The steel cover of our 600 V fused switch passes about 18 mm above bare fuse caps and clips. I want an insulating layer fixed to its inside, so that a loose strand or a bent clip can't reach earthed metal.

Take x from the handle end of the case and y from its middle. Seen from above, the live parts fill x = 62 to 182 and y = −62 to 96. The cover is flat there. The case's side walls have their inner faces at y = ±107.5, and flanges at the handle end reach in to x = 16; stay clear of both. The cover has two 4.2 mm holes for this piece, at (34.5, −89) and (115, 78). Air inside is dry and a few degrees above the room. Quantity: 4,000 a year.

This only has to insulate and lie flat, so it is a plain sheet: 1 mm vulcanised fibre, which is tough enough to be riveted and takes only 1 of the 18 mm. A steel-rule die cuts outline and holes in one stroke, and such a die is cheap enough for 4,000 a year.

The sheet runs from x = 24 to 210 and y = −100 to 102, or 186 x 202 mm. That overlaps the live parts by at least 6 mm on every side. It also clears the end flanges by 8 mm and the side walls by 5.5 mm or more. The corners have a 6 mm radius. The two 4.2 mm holes lie far apart, so the sheet can't turn. The one at (34.5, −89) matches the cover's. The other is at (198, 78), not at the cover's hole at (115, 78): a rivet head there stays bare above the live parts, so only air insulates it. That is less than 15 mm, which a loose strand can bridge to earthed metal. At (198, 78) a 7 mm head lies 12 mm outside the live parts as seen from above, and about 14 mm higher, which leaves √(12² + 14²) = 18 mm of air. The sheet runs on to x = 210 to hold this rivet. I ask the cover's designer to move the cover's 4.2 mm hole from (115, 78) to (198, 78); sheet and cover must change together.

CAD program (CadQuery, mm):

```python
"""Cover liner."""

import cadquery as cq

COVER_RIVETS, LINER = [(34.5, -89), (198, 78)], 1  # both heads lie outside the live parts
RIVET_HOLE = 4.2

X0, X1, Y0, Y1 = 24, 210, -100, 102
CORNER_R = 6

result = (
    cq.Workplane("XY")
    .center((X0 + X1) / 2, (Y0 + Y1) / 2)
    .rect(X1 - X0, Y1 - Y0)
    .extrude(LINER)
    .edges("|Z")
    .fillet(CORNER_R)
    .cut(
        cq.Workplane("XY")
        .pushPoints(COVER_RIVETS)
        .circle(RIVET_HOLE / 2)
        .extrude(LINER)
    )
)
```
